Each arm of a quadcopter is gripped at its root by a split socket, bolted down on the body. Design the half below the split, preferably so that the same piece serves above. Datum: arm axis at the root's centre; x out along the arm, z up; mm.

- Arm: carbon tube 16 x 14 from x = 12 outward, with an upright 5.2 hole at x = 30 for a cross bolt in a sleeve 5 across and 18 long.
- Body: a flat seat at z = -12 with a central 45° cone, 9 across at its base and 1.5 high. M3 bolts stand at x = 3, y = ±10.5.
- Three leads, up to 2.6 across, leave the tube through the root toward the body and fan out there.
- The rotor lifts with 9 N at x = 142.
- The tube must neither turn nor slide.
- 400 halves a year; 60 °C in a parked van.

One shape for both halves means one file and one spare, so everything is symmetrical, down to a conical recess in each outer face with 0.15 mm of play.

It is printed in PETG with its flat back on the bed and the tube seat open upward. The arm's bending then runs along the layers, and the seat needs no support.

The seat has the tube's own 8 mm radius. Each half is cut back 0.4 mm along the split from x = 12 outward, so the cross bolt squeezes the tube before the halves meet there. The seat is 35 mm long. Rotor lift about its middle is 9 × 112 = 1,010 N mm, which presses the tube with only about 0.3 MPa.

A step at x = 12 stops the tube. Behind it a 12 mm bore for the leads flares toward the body. Walls under and beside the tube are 4 mm.

The part in CadQuery (millimetres):

```python
"""Socket half. Origin on the arm's axis at the root; the half lies below it, and its twin is turned over."""

import cadquery as cq

M3_CLEAR = 3.4  # in prints
ARM_D = 16
ARM_START = 12
ROOT_D, SOCKET_W, SOCKET_H, SOCKET_END = 32, 24, 12, 47
SOCKET_RELIEF, LEAD_BORE = 0.4, 12
ROOT_BOLTS = [(3, 10.5), (3, -10.5)]
PILOT_D, PILOT_H, PILOT_PLAY = 9, 1.5, 0.15  # the cone that centres a root on its seat
CROSS_BOLT = 30
SLEEVE_L = 18
SLEEVE_HOLE = 5.2

half = (
    cq.Workplane("XY")
    .circle(ROOT_D / 2)
    .extrude(-SOCKET_H)
    .union(cq.Workplane("XY").center(SOCKET_END / 2, 0).rect(SOCKET_END, SOCKET_W).extrude(-SOCKET_H))
    .edges("|Z and (not >X)").fillet(12)
    .edges("|Z and >X").fillet(1.5)
    .faces("<Z").edges().chamfer(0.5)
)

# lets the halves squeeze the tube
relief = (
    cq.Workplane("XY")
    .box(SOCKET_END, ROOT_D, 2 * SOCKET_RELIEF, centered=(False, True, True))
    .translate((ARM_START, 0, 0))
)

# tube seat, its stop, and the flared way of the leads
seat = (
    cq.Workplane("XY")
    .polyline([
        (-ROOT_D / 2 - 1, 0),
        (SOCKET_END, 0),
        (SOCKET_END, ARM_D / 2 + 0.5),
        (SOCKET_END - 0.5, ARM_D / 2),
        (ARM_START, ARM_D / 2),
        (ARM_START, LEAD_BORE / 2),
        (-6, LEAD_BORE / 2),
        (-ROOT_D / 2 - 1, LEAD_BORE / 2 + 3),
    ])
    .close()
    .revolve(360, (0, 0, 0), (1, 0, 0))
)

bolts = (
    cq.Workplane("XY")
    .pushPoints(ROOT_BOLTS + [(CROSS_BOLT, 0)])
    .circle(M3_CLEAR / 2)
    .extrude(1.5 * SOCKET_H, both=True)
)
sleeve = (
    cq.Workplane("XY")
    .center(CROSS_BOLT, 0)
    .circle(SLEEVE_HOLE / 2)
    .extrude(SLEEVE_L / 2 + SOCKET_RELIEF, both=True)
)
pilot = cq.Workplane(obj=cq.Solid.makeCone(
    PILOT_D / 2 + PILOT_PLAY,
    PILOT_D / 2 - PILOT_H - PILOT_PLAY,
    PILOT_H + 2 * PILOT_PLAY,
    pnt=cq.Vector(0, 0, -SOCKET_H),
))

result = half.cut(relief).cut(seat).cut(bolts).cut(sleeve).cut(pilot)
```
